Four of these join the two folding uprights of an oven rotisserie to its base, which makes 80,000 a year. Each passes through two curled sheet knuckles with a 3.2 mm bore: the first from 0 to 14 mm, the second from 14.3 to 31 mm, measured from the first one's free face. Beyond 31 mm there are 6 mm of free length within the bore's diameter, but only 3 mm outside it, up to a radius of 3.5 mm; ahead of 0 the space is open. A knock on the upright puts about 210 N of shear on the pin where the knuckles meet. It turns through 86° a few times per use, dry, is heated to 300 °C, and must not work its way out.

A 3 mm pin of 304 wire leaves 0.2 mm of play in the bores. One shear plane carries 210 N / 7.07 mm² = 30 MPa, so a thicker pin isn't needed.

Cold heading suits 80,000 a year and forms the domed head, 5.2 mm across and 1.8 mm high, which can't enter the bore. At the other end a turned groove, 2.3 mm in diameter and 0.65 mm wide, takes a standard 0.6 mm E-clip. Heading can't form that groove, so it is the one cut feature.

The groove starts 31.6 mm from the head, which gives the 31 mm stack 0.6 mm of end play to fold freely. The pin ends 1.5 mm past the groove, with a 0.3 mm chamfer to find the knuckles. That is 2.75 mm beyond the stack with the head seated, so the pin and its clip, 6 mm across, both keep within the room.

The model, in CadQuery:

```python
"""Hinge pin. The head bears on z = 0; a clip holds the other end."""

import math

import cadquery as cq

PIN_D = 3
PIN_HEAD, PIN_END, PIN_CLIP = (5.2, 1.8), 1.5, (2.3, 6, 0.6)  # the clip's groove, outside and thickness to DIN 6799
BASE_KNUCKLE, UPRIGHT_KNUCKLE = (41, 55), (55.3, 72)  # from and to, across the frame
PIN_GRIP = UPRIGHT_KNUCKLE[1] - BASE_KNUCKLE[0] + 0.6

diameter, height = PIN_HEAD
radius = (diameter ** 2 / 4 + height ** 2) / (2 * height)
half_angle = math.asin(diameter / 2 / radius) / 2

r, groove, far = PIN_D / 2, PIN_CLIP[0] / 2, PIN_GRIP + PIN_CLIP[2] + 0.05
result = (
    cq.Workplane("XZ")
    .moveTo(0, -height)
    .threePointArc(
        (radius * math.sin(half_angle), radius - height - radius * math.cos(half_angle)),
        (diameter / 2, 0),
    )
    .lineTo(r, 0)
    .lineTo(r, PIN_GRIP)
    .lineTo(groove, PIN_GRIP)
    .lineTo(groove, far)
    .lineTo(r, far)
    .lineTo(r, far + PIN_END - 0.3)
    .lineTo(r - 0.3, far + PIN_END)
    .lineTo(0, far + PIN_END)
    .close()
    .revolve(360, (0, 0, 0), (0, 1, 0))
)
```
